A walking robot carries its electronics tray above the flat deck of its middle body unit. Design the piece that goes between them.

The deck is 40.5 mm wide and 79 mm long, with four M2 clearance holes on a 31 × 70 mm rectangle about its centre. The tray's floor has the same four holes, and long screws pass through all three. Flat ribbons of leads, about 4 mm wide, come in under the tray and turn upward beside the deck, so at least 8 mm must stay clear between deck and tray. The piece may not overhang the deck, where those leads rise.

Tray and board weigh about 130 g. Pushing plugs in by hand adds perhaps 50 N downward, at worst 26 mm across and 62 mm along from the deck's centre, beyond the holes. Two are needed a year.

The job is to hold a light tray level at a fixed height, so most of the area can stay empty. I use an open rectangular frame with 2.4 mm walls and a 7 mm post round each of the four screw holes. The screws then clamp through solid columns, and the walls keep the posts square to each other.

At 10 mm high it gives the leads 2 mm more than they ask. Over the posts it measures 38 × 77 mm, inside the deck's outline. Each post offers about 34 mm². A 50 N push on the outermost plug tips the tray, and puts 12.5 + 50 × 62 / 140 + 50 × 26 / 62 = 56 N on the nearest post. That is about 1.6 MPa, which is little for ABS. The screw at the opposite corner holds the tray down against about 31 N.

It is filament-printed in ABS as it stands: every wall is vertical, so it needs no support. The holes are 2.4 mm, free for M2.

The model, in CadQuery:

```python
"""Riser."""

import cadquery as cq

M2_CLEAR = 2.4
DECK_HOLE_X = 15.5
DECK_HOLE_Y = 35
RISER_H, RISER_WALL, RISER_POST_D = 10, 2.4, 7

riser = (
    cq.Workplane("XY")
    .rect(2 * DECK_HOLE_X + RISER_WALL, 2 * DECK_HOLE_Y + RISER_WALL)
    .rect(2 * DECK_HOLE_X - RISER_WALL, 2 * DECK_HOLE_Y - RISER_WALL)
    .extrude(RISER_H)
)
posts = (
    cq.Workplane("XY")
    .rarray(2 * DECK_HOLE_X, 2 * DECK_HOLE_Y, 2, 2)
    .circle(RISER_POST_D / 2)
    .extrude(RISER_H)
)
riser = (
    riser.union(posts)
    .faces(">Z")
    .workplane(origin=(0, 0, RISER_H))
    .rarray(2 * DECK_HOLE_X, 2 * DECK_HOLE_Y, 2, 2)
    .hole(M2_CLEAR)
)

result = riser
```
